- Holds the outer ring of a ball bearing in its seat, in a robot arm's joint.
- Bearing: 35 × 47 × 7. It stands 0.2 mm proud of the aluminium boss round it. Datum: the bearing's outer face.
- Boss: 62 mm across, with three M3 threads on a 54.5 mm circle, evenly spaced.
- The inner ring, up to 39 mm across, turns with the shaft and must not be touched.
- A brake flange, 48 mm across, turns 4 mm above the datum, and a 68 mm brake disc 6.5 mm above it. Cap and screw heads must clear both.
- Load: 210 N of thrust along the shaft, in either direction.
- Clean, dry surroundings, because of the brake.
- 40 a year.

With 4 mm to the brake flange, a flat ring is the only simple answer: 2 mm of stainless steel 304, laser-cut, 43 mm inside and 62 outside. It laps the outer ring by 2 mm all round and stays 2 mm clear of the inner one.

The bearing's 0.2 mm of projection means that the cap touches it before the boss. The three M3 then bend the cap slightly, and it keeps pressing. Thrust gives 210/3 = 70 N per screw, about 5 mm from the ring's edge, or roughly 50 MPa in the plate. The bending itself weighs more: the rim comes down 0.2 mm over the 7.5 mm outside the bearing, a tilt of 0.027, which makes 193,000 × 0.027 × 1/21.5, or about 240 MPa, at the bore. That is just past the yield of 304, about 210 MPa, so the cap takes a slight set when first tightened. It still presses with more than 1 kN, about five times the thrust.

The screw heads stand just outside the brake flange: their inner edge is at 24.5 mm radius, the flange ends at 24. Their tops are 5 mm above the datum, 1.5 below the brake disc. The 3.4 mm holes leave some play to centre the ring.

The part in build123d (millimetres):

```python
"""Large bearing cap."""

import math
from dataclasses import dataclass
from functools import cache
from build123d import *

CLEAR = {3: 3.4, 4: 4.5, 5: 5.5, 6: 6.6, 8: 9, 10: 11, 12: 13}
STANDOFF_H = 20


@dataclass(frozen=True)
class Joint:
    """One size of joint. Its heights run from the output face of the joint's housing, not from the bearing."""
    name: str
    radius: float  # barrel
    wall: float
    rim: tuple  # the slanted rim: away from the neck, at the neck
    top: float  # the joint's lid
    crown: float
    gear_r: float  # output bearing, outside
    gear_circle: float  # radius of its screws
    race_r: float
    race: tuple  # its outer ring, from and to
    seat: float  # the flexspline's brim bears here
    spline_r: float  # circular spline
    spline_circle: float
    spline_h: float
    cup_r: float  # flexspline
    screw: int
    screws: int  # radial screws of its socket
    screw_l: int
    journal: float  # rotor bearings' bore
    hub: float  # wave generator's bore
    hollow: float
    tube: tuple  # cable tube: outside, wall
    stator_d: float
    rotor_d: float
    stack: float
    winding: float
    star_r: float
    pillar_r: float
    web: float  # output flange
    socket: tuple  # its socket: across, deep
    radial: int  # thread of the radial screws
    seal_w: float  # the output's shaft seal, between barrel and circular spline
    nose_seal: tuple  # the rotor shaft's seal in the output flange: shaft, bore, width
    lining: tuple  # the brake's friction ring: inside, outside
    spring: tuple  # its disc spring: outside, thickness, fitted height
    rated: float  # N m
    peak: float
    speed: float  # degrees a second

    @property
    def bore_r(self): return self.radius - self.wall

    @property
    def bearing_r(self): return self.journal / 2 + BEARING_WALL

    @property
    def front(self): return self.seat + BEARING_LIP + WAVE_H

    @property
    def stack_z(self): return self.front + BEARING_W + 1 + self.winding

    @property
    def ledge(self): return self.stack_z + self.stack + self.winding + 2

    @property
    def shield_top(self): return self.ledge + SHIELD_T

    @property
    def shield_circle(self): return round((self.stator_d / 2 + self.bore_r) / 2, 1)

    @property
    def register_r(self): return self.cup_r + REGISTER

    @property
    def collar_z(self): return self.ledge + BEARING_W

    @property
    def clutch_z(self): return self.collar_z + COLLAR_NECK

    @property
    def star_z(self): return self.clutch_z + COLLAR_T + LINING_T

    @property
    def groove_z(self): return self.star_z + STAR_T + self.spring[2]

    @property
    def disc_z(self): return self.clutch_z + CLUTCH_H

    @property
    def board_z(self): return self.shield_top + STANDOFF_H

    @property
    def reach(self): return GAP + self.web + self.socket[1]


GAP = 1
BEARING_W = 7
BEARING_WALL = 6
BEARING_LIP = 1
WAVE_H = 1
SHIELD_T = 6
BEARING_CAP_T = 2
BEARING_CAP_W = 7.5
COLLAR_NECK = 4
STAR_T = 3
REGISTER = 2.5
COLLAR_T = 1.5
LINING_T = 1
CLUTCH_H = 7.5
PILLARS_AT = 60
LARGE = Joint("Large", radius=75, wall=5, rim=(108, 153), top=165, crown=15, gear_r=71, gear_circle=66, race_r=59, race=(18, 38), seat=41,
              spline_r=55, spline_circle=50, spline_h=16, cup_r=41, screw=5, screws=8, screw_l=35, journal=35, hub=32, hollow=25, tube=(22, 1.5),
              stator_d=115, rotor_d=76, stack=26, winding=5, star_r=34, pillar_r=54, web=11, socket=(130, 14), radial=5,
              seal_w=12, nose_seal=(30, 37, 4), lining=(34, 48), spring=(46, 0.7, 1.1), rated=216, peak=330, speed=120)


def broken(outline):
    """The corners of an outline; a third number on a corner is its chamfer."""
    corners = []
    for before, corner, after in zip(outline[-1:] + outline[:-1], outline, outline[1:] + outline[:1]):
        if len(corner) == 2:
            corners.append(corner)
            continue
        for other in (before, after):
            share = corner[2] / math.dist(corner[:2], other[:2])
            corners.append(tuple(corner[i] + (other[i] - corner[i]) * share for i in (0, 1)))
    return corners


def turn(outline, mode=Mode.ADD, at=Location()):
    """Revolves an outline of (radius, height) about the z axis of a place."""
    with BuildSketch(Plane(at * Plane.XZ.location)) as section:
        Polygon(*broken(outline), align=None)
    revolve(section.sketch, Axis(at.position, Plane(at).z_dir), mode=mode)


def sleeve(inner_d, outer_d, low, high, edge=0.0, mode=Mode.ADD):
    """A plain ring or disc."""
    cut = (edge,) if edge else ()
    inner = cut if inner_d else ()
    turn([(inner_d / 2, low, *inner), (outer_d / 2, low, *cut), (outer_d / 2, high, *cut), (inner_d / 2, high, *inner)], mode)


@cache
def cutter(outline):
    with BuildPart() as tool:
        turn(list(outline))
    return tool.part


def cut(spots, *outline):
    """Sinks a round form at each spot, whose z points out of the face."""
    tool = cutter(outline)
    with Locations(*spots):
        add(tool, mode=Mode.SUBTRACT)


def drill(spots, d, depth):
    cut(spots, (0, 0), (d / 2, 0), (d / 2, -depth), (0, -depth))


def circle(radius, count, z, start=None):
    """Spots on a circle; by default they straddle the x axis."""
    start = 180 / count if start is None else start
    return [Rot(0, 0, start + 360 * k / count) * Pos(radius, 0, z) for k in range(count)]


def bearing_cap_screws(size, z):
    return circle(size.bearing_r + BEARING_CAP_W / 2, 3, z, PILLARS_AT)


@cache
def make_bearing_cap(size):
    """Clamps the bearing's outer ring in its seat, so that the bearing takes the shaft's thrust, 210 N at most, either way. Drawn upward from the bearing's outer face."""
    with BuildPart() as cap:
        sleeve(2 * (size.bearing_r - 2), 2 * (size.bearing_r + BEARING_CAP_W), 0, BEARING_CAP_T)
        drill(bearing_cap_screws(size, BEARING_CAP_T), CLEAR[3], BEARING_CAP_T)
    return cap.part


result = make_bearing_cap(LARGE)
```
